Design the body of a Cat6A panel jack, 1,000,000 a year. Datum: lower edge of the front face, on the centreline; y runs back, z up; mm.

- Plug, IEC 60603-7: cavity 11.8 to 12.0 wide, floor at z 5.5, catch at y 2.4, latch slots 6.3 and 4.06 wide.
- Panel: opening 14.9 x 19.2, edge at y 8.2 to 9.8. One finger must free it from behind.
- An insert slides in from the rear: a board 13.8 wide, underside at z 1.8; a contact carrier reaching forward to y 1.25, with wings 11.8 wide at z 1.8 to 4.4, a keel 9.2 wide down to z 1.2, and a middle, 9.17 wide in front and 9.35 at its rear, that fills the cavity's floor and rises to z 7.8 behind y 8.6; and a terminal block 16.8 wide, resting at z 6.3 from y 12.3 to 31. The block has side tabs at x 6.1 to 7.2, z 7.7 to 11.3, from y 9.2 back, and hooks at y 26.6 to 29.2, z 3.0 to 4.9, reaching x 7.75.

Loads: 50 N pull on plug or cable; 130 N down on the block, on a bench. Flame class V-0.

Plug and insert both move along y, so I mould the body in one piece of PC-ABS V0, opened along that axis. Slides form the sides and the latch.

Fixed ramps 1.4 high hold the panel's upper edge. Below, a latch arm is cut from the tray's floor by two slits. It is 11.4 wide and 14.6 long to its catch, so a fingertip some 4 mm behind the panel frees it with about 10 N, at roughly 1.2% strain. Two buffers stop it before the ramps can slip out. Rounded lobes bear on the panel's back and let the jack rock in.

The plug's latch pulls on two shoulders of 1.1 x 0.86: 26 MPa at 50 N.

Ledges carry the board and grooves guide the carrier. The tray's walls are 1.2 thick and stand under the block's edges, so the tool's blow goes straight to the bench. Windows take the tabs, and slots in the walls catch the hooks.

The model, in FreeCAD:

```python
"""Housing. The origin lies 4.0 below the front face's lower edge, so z here is the brief's z plus 4.0."""

import FreeCAD as App
import Part
from FreeCAD import Vector
from math import atan2, cos, radians, sin, tan

DRAFT = 0.5
WALL, MAIN_WALL, EDGE_R, PLAY = 1.0, 1.2, 0.25, 0.05
CLEAR = 0.2  # between two pieces; half of it a side where one is centred in the other
SIDES = (-1, 1)
FACE_W, FACE_H, NOSE_Z, NOSE_DRAFT = 14.5, 16.0, 4.0, 0.1
CATCH_Y, PANEL_T = 8.1, 1.6
STOP_Y = CATCH_Y + PANEL_T + CLEAR
BOTTOM_Z, TOP_Z = NOSE_Z - NOSE_DRAFT, NOSE_Z + FACE_H + 2 * NOSE_DRAFT
RAMP_W, RAMP_GAP, RAMP_H, RAMP_FOOT, RAMP_LAND = 5.2, 2.0, 1.4, 1.8, 0.7
LOBE_Y, LOBE_ZS, WAIST_ZS = 10.7, (5.6, 17.3), (8.0, 15.6)
WIDTH, LENGTH, CORNER_R = 16.8, 31.0, 0.6
FLANGE_Y, SEAM_Y, TRAY_Y = 11.1, 12.3, 13.2
TRAY_X, TRAY_Z, TRAY_TOP = WIDTH / 2 - MAIN_WALL, 0.9, 10.3
LEDGE_X, LEDGE_T = 6.5, 1.3
LATCH_W, LATCH_T, LATCH_TIP_Y, BARB_LAND, BARB_H, TIP_T, TIP_R = 11.4, 1.3, 5.2, 1.0, 0.8, 0.6, 0.2
LATCH_ROOT_Y = 23.0
SLIT = 0.5
BUFFER_X, BUFFER_L, BUFFER_H = 3.0, 1.7, 0.9
LATCH_TOP = TRAY_Z + LATCH_T
JACK_W, JACK_H, JACK_Z, LEAD_IN = 12.0, 6.95, 9.5, 0.15
STEP_W, STEP_H, NOTCH_W, NOTCH_H, SHOULDER_Y = 6.3, 8.5, 4.06, 10.1, 2.4
JACK_DEPTH = SHOULDER_Y + 6.1
NOTCH_LEAD = 0.9  # the notch's thin roof thickens just behind the face
FRONT_WALL, FLOOR_Z, ROOF_Z, PLUG_NOSE_Z = 1.05, 8.5, 18.85, 13.5
ROOM_X, TAIL_ROOM_X, LANES_X, CORE_R = 6.15, 4.75, 4.7, 0.4
WINDOW_Y, WINDOW_Z, WINDOW_H, STRAP_X = 9.0, 11.5, 4.0, 7.3
WINDOW_X, WINDOW_CORNER = 6.0, 0.7
HOOK_Y = 29.2
HOOK_L = 2.6
HOOK_H = 1.9
FOOT_Z = 6.95
BOARD_Z = 5.8
BOARD_T = 1.0
BOARD_TOP = BOARD_Z + BOARD_T
COMB_TOP = 11.8
KEEL_Z = 5.2


def fall(depth, draft=DRAFT):
    """What the draft takes over that depth."""
    return depth * tan(radians(draft))


def block(x0, x1, y0, y1, z0, z1):
    """A box by its limits."""
    return Part.makeBox(x1 - x0, y1 - y0, z1 - z0, Vector(x0, y0, z0))


def drafted(x0, x1, z0, z1, mouth_y, end_y, draft=DRAFT):
    """A room by the limits of its mouth, narrowing on all four sides toward its end."""
    d = fall(abs(end_y - mouth_y), draft)
    mouth, end = (x0, x1, z0, z1), (x0 + d, x1 - d, z0 + d, z1 - d)
    (y0, a), (y1, b) = sorted([(mouth_y, mouth), (end_y, end)])
    return Part.makeWedge(a[0], y0, a[2], b[2], b[0], a[1], y1, a[3], b[3], b[1])


def rounded(x0, x1, z0, z1, r, y):
    """A rectangle with rounded corners, square to the plug's axis at y."""
    k = r * (1 - cos(radians(45)))
    corners = [
        ((x0, z0 + r), (x0 + k, z0 + k), (x0 + r, z0)),
        ((x1 - r, z0), (x1 - k, z0 + k), (x1, z0 + r)),
        ((x1, z1 - r), (x1 - k, z1 - k), (x1 - r, z1)),
        ((x0 + r, z1), (x0 + k, z1 - k), (x0, z1 - r)),
    ]
    corners = [[Vector(x, y, z) for x, z in corner] for corner in corners]
    edges = []
    for corner, following in zip(corners, corners[1:] + corners[:1]):
        edges.append(Part.Arc(*corner).toShape())
        edges.append(Part.LineSegment(corner[2], following[0]).toShape())
    return Part.Wire(edges)


def prism(points, width):
    """A side view, extruded to that width about the middle."""
    outline = [Vector(-width / 2, y, z) for y, z in points]
    return Part.Face(Part.makePolygon(outline + outline[:1])).extrude(Vector(width, 0, 0))


def plate(points, z, height):
    """A top view, extruded upward from z."""
    outline = [Vector(x, y, z) for x, y in points]
    return Part.Face(Part.makePolygon(outline + outline[:1])).extrude(Vector(0, 0, height))


def lobe_mid(z, end):
    """The middle of the arc from a lobe's crest at z, where it is upright, to its end."""
    dy, dz = end[0] - STOP_Y, end[1] - z
    r = (dy**2 + dz**2) / (2 * dy)
    half = atan2(dz, r - dy) / 2
    return (STOP_Y + r - r * cos(half), z + r * sin(half))


def plug_room():
    """The RJ45 cavity and its stepped notch, as far as they open to the front."""
    room = drafted(-JACK_W / 2, JACK_W / 2, JACK_Z, JACK_Z + JACK_H, 0, JACK_DEPTH)
    lead_in = drafted(
        -JACK_W / 2 - LEAD_IN, JACK_W / 2 + LEAD_IN,
        JACK_Z - LEAD_IN, JACK_Z + JACK_H + LEAD_IN,
        0, 2 * LEAD_IN, 45,
    )
    step = block(-STEP_W / 2, STEP_W / 2, 0, SHOULDER_Y, PLUG_NOSE_Z, JACK_Z + STEP_H)
    notch = prism(
        [(0, PLUG_NOSE_Z), (SHOULDER_Y, PLUG_NOSE_Z), (SHOULDER_Y, ROOF_Z),
         (NOTCH_LEAD, ROOF_Z + 2 * PLAY), (0, JACK_Z + NOTCH_H)],
        NOTCH_W,
    )
    return room.fuse(lead_in).fuse(step).fuse(notch).removeSplitter()


def rear_rooms():
    """All of the housing's inside that opens to the rear."""
    # Tray, with a ledge for the board on each wall
    rooms = drafted(
        -TRAY_X, TRAY_X, LATCH_TOP - fall(LENGTH - TRAY_Y), BOARD_Z - LEDGE_T, LENGTH, TRAY_Y
    )
    rooms = rooms.fuse(drafted(-LEDGE_X, LEDGE_X, NOSE_Z, BOARD_TOP, LENGTH, TRAY_Y))
    front_x = TRAY_X - fall(LENGTH - SEAM_Y)
    rooms = rooms.fuse(
        plate(
            [(-front_x, SEAM_Y), (front_x, SEAM_Y), (TRAY_X, LENGTH), (-TRAY_X, LENGTH)],
            BOARD_Z, TRAY_TOP - BOARD_Z,
        )
    )
    rooms = rooms.fuse(
        drafted(-TRAY_X, TRAY_X, NOSE_Z, BOARD_TOP, LENGTH, LENGTH - MAIN_WALL - CLEAR)
    )
    # Grooves that set the carrier's height, and room below for its keel and the solder
    rooms = rooms.fuse(
        drafted(-ROOM_X, ROOM_X, BOARD_Z - fall(TRAY_Y - FRONT_WALL), FLOOR_Z + PLAY, TRAY_Y, FRONT_WALL)
    )
    rooms = rooms.fuse(
        drafted(-TAIL_ROOM_X, TAIL_ROOM_X, KEEL_Z - CLEAR, BOARD_TOP, TRAY_Y, FRONT_WALL)
    )
    # Opening in the cavity's floor and rear wall, which the carrier fills
    rooms = rooms.fuse(
        drafted(-LANES_X, LANES_X, BOARD_TOP, COMB_TOP + CLEAR + fall(SEAM_Y), SEAM_Y, FRONT_WALL)
    )
    # Room for the plug's nose and latch, up to the two shoulders
    rooms = rooms.fuse(
        drafted(-STEP_W / 2 - 2 * PLAY, STEP_W / 2 + 2 * PLAY, PLUG_NOSE_Z, ROOF_Z + 2 * PLAY,
                SEAM_Y, SHOULDER_Y)
    )
    # Cored corners, and the open frame behind the cavity
    x0, x1 = STEP_W / 2 + MAIN_WALL, ROOM_X - PLAY
    z0, z1 = JACK_Z + JACK_H + WALL, ROOF_Z - PLAY
    d = fall(SEAM_Y - FRONT_WALL)
    for side in SIDES:
        left, right = sorted((side * x0, side * x1))
        mouth = rounded(left, right, z0, z1, CORE_R, SEAM_Y)
        end = rounded(left + d, right - d, z0 + d, z1 - d, CORE_R - d, FRONT_WALL)
        rooms = rooms.fuse(Part.makeLoft([mouth, end], True, True))
    rooms = rooms.fuse(
        drafted(-ROOM_X, ROOM_X, BOARD_TOP, ROOF_Z, SEAM_Y, JACK_DEPTH + MAIN_WALL)
    )
    # Side windows, which pass inside the flange
    window = plate(
        [(WINDOW_X, SEAM_Y), (WINDOW_X, WINDOW_Y + WINDOW_CORNER), (WINDOW_X + WINDOW_CORNER, WINDOW_Y),
         (STRAP_X, WINDOW_Y), (STRAP_X, SEAM_Y)],
        WINDOW_Z, WINDOW_H,
    )
    rooms = rooms.fuse(window).fuse(window.mirror(Vector(0, 0, 0), Vector(1, 0, 0)))
    return rooms.removeSplitter()


def latch_slits():
    """The two slits that free the latch from the tray's floor."""
    slits = []
    for side in SIDES:
        x, r = side * (LATCH_W + SLIT) / 2, SLIT / 2
        left, right = Vector(x - r, LATCH_ROOT_Y - r, 0), Vector(x + r, LATCH_ROOT_Y - r, 0)
        root = Part.Arc(left, Vector(x, LATCH_ROOT_Y, 0), right).toShape()
        sides = Part.makePolygon([right, Vector(x + r, 0, 0), Vector(x - r, 0, 0), left])
        outline = Part.Wire([root] + sides.Edges)
        slits.append(Part.Face(outline).extrude(Vector(0, 0, LATCH_TOP + EDGE_R)))
    return Part.makeCompound(slits)


# Two rounded stop lobes a side bear on the panel and let the jack rock in
low, high = (LOBE_Y, BOTTOM_Z), (LOBE_Y, TOP_Z)
waist_low, waist_high = [(FLANGE_Y, z) for z in WAIST_ZS]
crest_low, crest_high = [(STOP_Y, z) for z in LOBE_ZS]


def flange_arc(*points):
    """An arc of the flange's side view through three points."""
    return Part.Arc(*[Vector(-WIDTH / 2, y, z) for y, z in points]).toShape()


def flange_lines(*points):
    """Straight edges of the flange's side view."""
    return Part.makePolygon([Vector(-WIDTH / 2, y, z) for y, z in points]).Edges


outline = [
    flange_arc(low, lobe_mid(LOBE_ZS[0], low), crest_low),
    flange_arc(crest_low, lobe_mid(LOBE_ZS[0], waist_low), waist_low),
    *flange_lines(waist_low, waist_high),
    flange_arc(waist_high, lobe_mid(LOBE_ZS[1], waist_high), crest_high),
    flange_arc(crest_high, lobe_mid(LOBE_ZS[1], high), high),
    *flange_lines(high, (SEAM_Y, TOP_Z), (SEAM_Y, TRAY_TOP), (TRAY_Y, TRAY_TOP), (TRAY_Y, BOTTOM_Z), low),
]
flange = Part.Face(Part.Wire(outline)).extrude(Vector(WIDTH, 0, 0))
flange = flange.makeFillet(
    CORNER_R,
    [e for e in flange.Edges
     if abs(e.CenterOfMass.x) < PLAY and abs(e.CenterOfMass.y - LOBE_Y) < PLAY],
)
flange = flange.makeFillet(
    EDGE_R,
    [e for e in flange.Edges
     if abs(e.CenterOfMass.x) > FACE_W / 2 and e.CenterOfMass.y < SEAM_Y - PLAY],
)

ramp = prism(
    [(CATCH_Y - RAMP_FOOT, TOP_Z - NOSE_DRAFT), (CATCH_Y, TOP_Z - NOSE_DRAFT),
     (CATCH_Y, TOP_Z + RAMP_H), (CATCH_Y - RAMP_LAND, TOP_Z + RAMP_H)],
    RAMP_W,
)
ramp = ramp.makeFillet(
    EDGE_R,
    [e for e in ramp.Edges if e.CenterOfMass.z > TOP_Z and e.CenterOfMass.y < CATCH_Y - PLAY],
)

# Nose
housing = prism(
    [(0, NOSE_Z), (LOBE_Y, BOTTOM_Z), (SEAM_Y, BOTTOM_Z), (SEAM_Y, TOP_Z), (CATCH_Y, TOP_Z), (0, NOSE_Z + FACE_H)],
    FACE_W,
)
housing = housing.makeFillet(
    EDGE_R,
    [e for e in housing.Edges
     if abs(e.CenterOfMass.x) > WALL and e.CenterOfMass.y < SEAM_Y - PLAY],
)
housing = housing.fuse(flange)
for side in SIDES:
    housing = housing.fuse(ramp.translated(Vector(side * (RAMP_GAP + RAMP_W) / 2, 0, 0)))

# Tray
tray = block(-WIDTH / 2, WIDTH / 2, TRAY_Y, LENGTH, TRAY_Z, TRAY_TOP)
tray = tray.makeFillet(
    CORNER_R,
    [e for e in tray.Edges
     if abs(e.CenterOfMass.x) > WIDTH / 2 - PLAY and e.CenterOfMass.z < TRAY_Z + PLAY],
)
housing = housing.fuse(tray)

# Panel latch, with a sloping nose and a square catch
latch = prism(
    [(TRAY_Y, TRAY_Z), (TRAY_Y, LATCH_TOP), (LATCH_TIP_Y, LATCH_TOP - NOSE_DRAFT), (LATCH_TIP_Y, LATCH_TOP - TIP_T),
     (CATCH_Y - BARB_LAND, 0), (CATCH_Y, 0), (CATCH_Y, BARB_H), (STOP_Y, BARB_H)],
    LATCH_W,
)
latch = latch.makeFillet(
    TIP_R,
    [e for e in latch.Edges
     if abs(e.CenterOfMass.x) < PLAY and e.CenterOfMass.y < CATCH_Y - PLAY],
)
housing = housing.fuse(latch)

# Two buffers stop the latch before the ramps can leave the panel
for side in SIDES:
    x0, x1 = sorted((side * BUFFER_X, side * (BUFFER_X + MAIN_WALL)))
    housing = housing.fuse(block(x0, x1, TRAY_Y - BUFFER_L, TRAY_Y, BOTTOM_Z - BUFFER_H, BOTTOM_Z))

housing = housing.removeSplitter()
for room in (plug_room(), rear_rooms(), latch_slits()):
    housing = housing.cut(room)

# Slots for the block's hooks
hook_slot = block(
    -WIDTH / 2, WIDTH / 2,
    HOOK_Y - HOOK_L, HOOK_Y + CLEAR, FOOT_Z - CLEAR / 2, FOOT_Z + HOOK_H + CLEAR,
)
hook_slot = hook_slot.makeFillet(
    CORNER_R,
    [e for e in hook_slot.Edges
     if abs(e.CenterOfMass.x) < PLAY and e.CenterOfMass.y < HOOK_Y - HOOK_L + PLAY],
)
housing = housing.cut(hook_slot)

result = housing.removeSplitter()
Part.show(result)
```
